- Job: the fixed half of the end stop for a robot arm's waist. A steel dog on the turning side runs against it at both ends of travel.
- Datum: the top face of a steel bush in the base, 92 mm from the waist axis. The bush's bore is Ø18 and 48 mm deep.
- The dog's lower edge passes 43 mm above the datum. Screw heads pass at 58 mm, so nothing may stand higher.
- A bought urethane sleeve, bore 15.5, outside 19, 18 mm long, cushions the contact and sits at the top.
- Normal worst push: 4.3 kN sideways, without lasting bend.
- Runaway: 219 J, once. The piece may be spoiled and renewed, but must not snap or let the dog pass.
- Inside a closed base, lightly greasy.
- 1,000 a year.

The pin has to be strong in service and soft in a runaway, so I take ductile S355 rather than a hardened steel. It is turned from bar and blackened.

The body is Ø18.04, a press fit over the bush's full 48 mm. With 4.3 kN at the dog's lower edge, stress at the bush is 4,300 × 43 / 576 = 321 MPa, under a yield of about 350. If the sleeve spreads the push up to 50 mm, the skin reaches 373 MPa and just starts to yield; that needs a test.

Bent through, the section resists with 350 × 18.04³ / 6 = 342 N·m. It takes up 219 J in 0.64 rad, or 37°. The pin stands 57 mm out of the bush, so its end is then still 57 × cos 37° = 46 mm up, in the dog's way.

The top 18 mm is Ø16, which stretches the sleeve by 0.5 mm so that it grips. Both ends have 1 mm chamfers.

The model, in FreeCAD:

```python
"""Stop pin for the waist. Its lower end is at z = 0, which puts the datum, the bush's top face, at z = 48.
STOP_PIN_Z gives the heights of its two ends above the base's underside."""

import FreeCAD as App
import Part
from FreeCAD import Vector

PRESS = 0.02
LEAD = 0.5
STOP_PIN, STOP_TIP, STOP_PIN_Z, STOP_SLEEVE = 18, 16, (93, 198), (19, 18)

r, tip, long, lead = STOP_PIN / 2 + PRESS, STOP_TIP / 2, STOP_PIN_Z[1] - STOP_PIN_Z[0], 2 * LEAD
step = long - STOP_SLEEVE[1]

pin = Part.makeCylinder(r, step)
pin = pin.fuse(Part.makeCylinder(tip, long - step, Vector(0, 0, step))).removeSplitter()

ends = [e for e in pin.Edges if min(abs(e.CenterOfMass.z), abs(e.CenterOfMass.z - long)) < 1e-4]
pin = pin.makeChamfer(lead, ends)

result = pin
Part.show(result)
```
